- Carries one wheel of a belt conveyor that rolls aside for washing, and locks the conveyor in use.
- Datum: x = 0 is the outer face of the conveyor's side plate; z = 0 is the top of the track.
- The side plate is 4.76 mm stainless, from z 72.5 to 142.5.
- Wheel: 56 mm in diameter, 38 mm wide, axis at x 19.2, z 28. An M8 screw with a sleeve is its axle.
- The track is a 40 mm square tube across the conveyor. The lug hangs 3 mm in front of its side, which at one end of the conveyor has an M6 thread at x 19.2, z −20.
- Load: 200 N at the wheel's middle, 19 mm from the lug's face.
- Hosed nightly.
- 144 a year.

The wheel sits below the side plate, so the lug has to hang down from it, and it must hold a thread for the axle. Laser-cut 7.94 mm 304 plate does both: it gives six turns of M8, and it welds edge-on to the conveyor.

The weld runs from z = 72.5 to 125, over 52 mm of side plate. Below that the lug is 39 mm wide and leaves 20 mm outside the wheel's axis. Above the wheel it tapers to 12 mm, since little load is left there.

It reaches down to z = −35, beside the track. There a 6.6 mm hole takes the M6 bolt that pulls the conveyor to its place.

The overhung wheel bends the plate where the weld begins: 200 × 23 / 350 = 13 MPa.

The part in build123d (millimetres):

```python
"""Wheel lug, drawn flat. x counts from the conveyor's middle, with the side plate's outer face at 132.76; y is the height over the floor, with the top of the track at 1025."""

from build123d import *

PLATE = 4.76
LUG = 7.94
PITCH = {2: 0.4, 2.5: 0.45, 3: 0.5, 4: 0.7, 5: 0.8, 6: 1, 8: 1.25, 10: 1.5, 12: 1.75, 16: 2, 20: 2.5}
CLEAR = {2: 2.2, 2.5: 2.7, 3: 3.4, 4: 4.5, 5: 5.5, 6: 6.6, 8: 9, 10: 11, 12: 13.5}
SIDE_X = 128
TRACK = 40
TRACK_Z = 1025
WHEEL_D = 56
WHEEL_X = 152
WHEEL_LUG_Z = (990, 1150)
HOLE_TABLE = []   # each drilled hole of the pieces built so far, as on a drawing


def top(z):
    return Plane.XY.offset(z)


def recess(plane, d, depth, spots=((0, 0),), mode=Mode.SUBTRACT):
    with BuildSketch(plane) as circles:
        with Locations(*spots):
            Circle(d / 2)
    extrude(circles.sketch, -depth, mode=mode)


def listed(plane, spots, **hole):
    HOLE_TABLE.extend(dict(at=plane.from_local_coords(p), along=-plane.z_dir, **hole) for p in spots)


def drill(plane, spots, d, depth, kind="drill"):
    """Through holes; kind "ream" for H7, "flat" for a counterbore."""
    recess(plane, d, depth, spots)
    listed(plane, spots, kind=kind, d=d, depth=depth)


def tap(plane, spots, size, depth, blind=True, pitch=None):
    pitch = pitch or PITCH[size]
    recess(plane, size, depth, spots)
    if blind:
        recess(plane, size - pitch, depth + 2.5 * pitch, spots)
    listed(plane, spots, kind="tap", d=size, depth=depth, pitch=pitch, blind=blind)


def outline(points, plane=Plane.XY):
    """A face through corners (u, v); a third size rounds that corner."""
    with BuildSketch(plane) as sketch:
        with BuildLine():
            Polyline(*[p[:2] for p in points], close=True)
        make_face()
        for u, v, radius in [p for p in points if len(p) > 2]:
            fillet(sketch.vertices().sort_by_distance((u, v, 0))[0], radius)
    return sketch.sketch


def prism(sketch, amount, way=(0, 0, 1), mode=Mode.ADD):
    extrude(sketch, amount, dir=way, mode=mode)


SIDE_OUT = SIDE_X + PLATE
LOCK_Z = TRACK_Z - TRACK / 2
WHEEL_Z = TRACK_Z + WHEEL_D / 2

low, high = WHEEL_LUG_Z
with BuildPart() as lug:
    prism(outline([(SIDE_OUT, low, 8), (WHEEL_X + 20, low, 8), (WHEEL_X + 20, WHEEL_Z + 30, 20), (SIDE_OUT + 12, high, 4), (SIDE_OUT, high)]), LUG)
    tap(top(LUG), [(WHEEL_X, WHEEL_Z)], 8, LUG, False)
    drill(top(LUG), [(WHEEL_X, LOCK_Z)], CLEAR[6], LUG)

result = lug.part
```
